Splashes must not get under the signal socket on top of a motor, nor under the cable plug once it's on. One seal should do both jobs; we need 50,000 a year.

It lies on a flat plastic pad, 16.6 x 21 with 4 mm corners. The pad has a central opening 6 x 13.6 with 2.8 corners, which must stay free. Two round stops, 3.4 across and 1.1 high, stand on the pad at (-5, -6.8) and (5, 6.8) from the centre, the first figure along the short side. A coring pocket, 5 x 6 and centred at (3.5, -5), also opens in the pad and runs into the central opening; the seal must cover the part of it that lies outside that opening. The socket's base, 14.8 x 18.4 with 2.4 corners and 1.5 thick, is screwed down onto those stops. The plug's hood then closes round the outside of the base and needs something soft to land on. Expect oil mist and about 70 °C.

Oil mist points to nitrile rubber, and the two levels call for moulding rather than cutting from sheet.

The sheet under the base is 1.4 thick. The stops hold the base at 1.1, so the rubber is squeezed by 0.3, about a fifth, however tight the screws are. Holes of 3.6 let the stops through with 0.1 all round; about 1 mm of rubber remains between each hole and the central opening. Where the rubber bridges the coring pocket, base and pad still pinch a strip of it beyond the pocket, 1.4 wide on the long side and 1.2 on the short one.

The outline fills the whole pad. Outside the base a rim stands 1 mm higher, 0.9 wide on the long sides and 1.3 on the short ones. It takes the edge of the plug's hood, and it also frames the base, so the seal can't be fitted out of place.

The part in build123d (millimetres):

```python
"""Receptacle seal."""

from build123d import *

SEAL = (16.6, 21, 4)
SEAL_T = 1.4
WINDOW = (6, 13.6, 2.8)
SOCKET_STOP_D = 3.4
SOCKET_BASE = (14.8, 18.4, 2.4)
SOCKET_SCREWS = [(-5, -6.8), (5, 6.8)]


def rounds(d, z0, z1, spots=((0, 0),), bore=0, taper=0, mode=Mode.ADD):
    """Discs or rings between two heights."""
    with BuildSketch(Plane.XY.offset(z0)) as circles:
        with Locations(*spots):
            Circle(d / 2)
            if bore:
                Circle(bore / 2, mode=Mode.SUBTRACT)
    extrude(circles.sketch, z1 - z0, taper=taper, mode=mode)


def holes(d, z0, z1, spots=((0, 0),), taper=0):
    rounds(d, z0, z1, spots, taper=taper, mode=Mode.SUBTRACT)


with BuildPart() as seal:
    with BuildSketch():
        RectangleRounded(*SEAL)
        RectangleRounded(*WINDOW, mode=Mode.SUBTRACT)
    extrude(amount=SEAL_T + 1)
    with BuildSketch(Plane.XY.offset(SEAL_T)):  # the rim that is left seals against the plug's hood
        RectangleRounded(*SOCKET_BASE)
    extrude(amount=SEAL_T, mode=Mode.SUBTRACT)
    holes(SOCKET_STOP_D + 0.2, 0, SEAL_T, SOCKET_SCREWS)

result = seal.part
```
